Our underwater vehicle rests ashore on a stand with four uprights, and I need the piece on each upright that carries the frame.

Take the upright's inner face as datum. The upright is 25 mm square steel tube, and its top is 15 mm above the level at which the frame must rest. The frame's rail is 20 mm square anodised aluminium tube. It runs past the upright, with its near side 2 mm and its far side 22 mm from the datum.

The vehicle weighs about 38 kg. On an uneven floor two diagonal supports may carry it all, so count on 190 N each, at the rail's middle. The stand is always wet with pool water. Four a year.

The piece has to reach under the whole rail, 22 mm out, and join a steel upright. A 25 mm length of 25 x 25 x 2 mm steel tube does both: it passes the rail's far side by 3 mm, and its end sits flush on the upright's 25 mm face for welding. Only the two sides and the underside are welded: the rail starts 2 mm from the upright, so a bead along the top would hold it up.

The load acts 12 mm from the weld: 190 x 12 = 2.3 N m. The tube's section modulus is about 1,300 mm³, so the stress is under 2 MPa. The two side welds alone, 21 mm high with a 1.4 mm throat, have 2 x 1.4 x 21² / 6 = 206 mm³, so they see about 11 MPa, which is still little. Strength doesn't set the size; matching the upright does, because one bar of tube then serves both.

It is sawn square at both ends and needs no drilling. The flat top, with 2 mm rounded edges, lies level under the rail. It is powder coated after welding, since bare S235 would rust at the pool. Sealant then keeps water out of the unwelded top joint: a smear outside, wiped flush, and a bead round the joint's inside, put in through the tube's open end.

The part in OpenSCAD (millimetres):

```openscad
// Stand ledge. The origin is the tube's centre; x runs along the tube, away from the upright, whose inner face lies at x = -12.5, and z points up.

$fn = 96;

stand_tube = 25;
stand_wall = 2;
stand_r = 2;

length = stand_tube;
width = stand_tube;

module box_tube(w, h, wall, r) {
    difference() {
        offset(r = r)
            square([w - 2 * r, h - 2 * r], center = true);
        square([w - 2 * wall, h - 2 * wall], center = true);
    }
}

rotate([90, 0, 90])
    linear_extrude(height = length, center = true)
        box_tube(width, stand_tube, stand_wall, stand_r);
```
